We need the side wall of a drone's electronics bay, 800 a year. It keeps rain and dust out and carries no flight loads.

Heights are from the top of the floor plate, plan positions from its middle. The plate is 182 mm across flats. A lid's underside lies at 32 mm. Foam seals 1.5 mm thick, above and below the wall, must each be squeezed to 1 mm.

On each diagonal, hinge blocks begin 106 mm out, and a 12 mm cable grommet for a 1.8 mm wall sits at height 18. Four 8 mm posts, each drawn down by an M3 screw through the plate, stand 97 mm out along the diagonals and 22 mm anticlockwise of them; their feet are at height 4.

Boards reach 84 mm from the middle at the sides. A USB-C socket faces the nose, 16 mm right of centre as you look at it, at height 9.5, and a hand must reach it with a plug.

A closed ring with openings on five faces suits injection moulding. PC-ABS V0 is tough and flame-retardant, which counts round power electronics.

The wall is 1.8 mm thick, to fit the grommets, and runs from height 1 to 31, so each seal keeps its 1 mm. Its sides lean in by 1 degree to leave the mould. Near the top it thickens inward to 2.9 mm, as a seat for the upper seal.

The posts hold it down: a lug reaches under each one, with its top at height 4. A 6.4 mm foot below the lug stands on the plate and sets the lower seal's squeeze. Round a plain 3.4 mm hole, the foot would be too weak for a fully tightened screw: M3 at 1 N m pulls about 1.7 kN, which is 72 MPa on the foot's 23 mm², and PC-ABS yields at about 55 MPa. So the holes in the lugs are 4.5 mm, for sleeves of cold-drawn stainless steel, of 3.2 mm bore and 4 mm length, that carry the screw's pull from post to plate. That is about 210 MPa on a sleeve's 7.9 mm², and this steel yields above 300 MPa.

The corners are cut off at 102 mm, 4 mm short of the hinge blocks. A slide forms the 13 x 7.5 mm window for the USB-C plug. The four 12 mm grommet holes face the diagonals, so they are drilled afterwards and save four slides.

The model, in CadQuery:

```python
"""Body shell. The walls, between two gaskets; the upper one lies on an inward flange."""

import math
import cadquery as cq

DRAFT = 1
LIMITER_D = 4.5  # steel sleeves carry the screws' pull through the lugs
HINGE_H = 36  # height of the hinge blocks; the grommets sit at half of it
CORNER_ANGLES = (225, 315, 45, 135)
BODY_HALF = 91
POST_AT = (97, 22)
LUG_T = 4
PLUG_WAY = 12  # the least bore on the harness's way, which its XT30 plug passes
GASKET_GAP = 1
SHELL_TOP = 31
SHELL_WALL = 1.8
SHELL_CORNER, SHELL_ROUND = [(102, -14.7), (102, 10), (88, 17)], 5.5
PORT_X, PORT_Z, PORT_W, PORT_H = 16, 9.5, 13, 7.5
GROMMET_HOLE = PLUG_WAY


def turned(point, angle):
    """A point of the plan turned about the origin; a corner radius after x and y stays."""
    c, s = math.cos(math.radians(angle)), math.sin(math.radians(angle))
    return (point[0] * c - point[1] * s, point[0] * s + point[1] * c, *point[2:])


def all_corners(points):
    return [turned(p, angle) for angle in CORNER_ANGLES for p in points]


def inset(points, by):
    """An anticlockwise polygon with every side moved inward; the radius of an outside corner shrinks with it."""
    moved = []
    for a, b, c in zip(points[-1:] + points, points, points[1:] + points[:1]):
        n, m = (cq.Vector(p[1] - q[1], q[0] - p[0]).normalized() for p, q in ((a, b), (b, c)))
        way = (n + m) * (by / (1 + n.dot(m)))
        moved.append((b[0] + way.x, b[1] + way.y, *(max(r - by, 0.5) for r in b[2:])))
    return moved


def outline(points, z):
    """A polygon at this height, with its corners rounded by a third number in the point."""
    corners, edges = [], []
    for a, b, c in zip(points[-1:] + points, points, points[1:] + points[:1]):
        at = cq.Vector(b[0], b[1], z)
        if len(b) == 2:
            corners.append([at])
            continue
        radius = b[2]
        back, ahead = ((cq.Vector(p[0], p[1], z) - at).normalized() for p in (a, c))
        half = back.getAngle(ahead) / 2
        run, rise = radius / math.tan(half), radius / math.sin(half) - radius
        corners.append([at + back * run, at + (back + ahead).normalized() * rise, at + ahead * run])
    for corner, following in zip(corners, corners[1:] + corners[:1]):
        if len(corner) > 1:
            edges.append(cq.Edge.makeThreePointArc(*corner))
        edges.append(cq.Edge.makeLine(corner[-1], following[0]))
    return cq.Wire.assembleEdges(edges)


def blend(sections):
    return cq.Workplane(obj=cq.Solid.makeLoft(sections, True))


def shell_points():
    reach = BODY_HALF * math.sqrt(2)
    return all_corners([(108, 108 - reach, SHELL_ROUND), *SHELL_CORNER, (SHELL_CORNER[-1][0], reach - SHELL_CORNER[-1][0], SHELL_ROUND)])


def wall_section(by, z):
    """The drafted side of the body at this height, moved inward."""
    return outline(inset(shell_points(), by + math.tan(math.radians(DRAFT)) * (z - GASKET_GAP)), z)


def port_window():
    return (
        cq.Workplane("XZ", origin=(0, SHELL_WALL + 0.6 - BODY_HALF, 0))
        .center(PORT_X, PORT_Z)
        .slot2D(PORT_W, PORT_H)
        .extrude(SHELL_WALL + 1)
    )


machined = True

shell = blend([wall_section(0, GASKET_GAP), wall_section(0, SHELL_TOP)])

# a lug under each corner post, with a foot that sets the gasket's squeeze
lug = (
    cq.Workplane(origin=(87, 16.5, GASKET_GAP))
    .box(POST_AT[0] + 4 - 87, 26 - 16.5, LUG_T - GASKET_GAP, centered=False)
    .edges("|Z and >X and <Y").fillet(1)
    .edges("|Z and >X and >Y").fillet(3)
)
for angle in CORNER_ANGLES:
    shell = shell.union(lug.rotate((0, 0, 0), (0, 0, 1), angle))
shell = shell.union(cq.Workplane().pushPoints(all_corners([POST_AT])).circle(6.4 / 2).extrude(GASKET_GAP))

shell = shell.cut(
    blend([wall_section(by, z) for by, z in ((SHELL_WALL, GASKET_GAP), (SHELL_WALL, SHELL_TOP - 2.6), (2.9, SHELL_TOP - 1.4), (2.9, SHELL_TOP))])
)
shell = shell.cut(cq.Workplane().pushPoints(all_corners([POST_AT])).circle(LIMITER_D / 2).extrude(LUG_T))
shell = shell.cut(port_window())
if machined:
    grommet_hole = cq.Workplane("YZ", origin=(98, 0, 0)).center(0, HINGE_H / 2).circle(GROMMET_HOLE / 2).extrude(5)
    for angle in CORNER_ANGLES:
        shell = shell.cut(grommet_hole.rotate((0, 0, 0), (0, 0, 1), angle))

result = shell
```
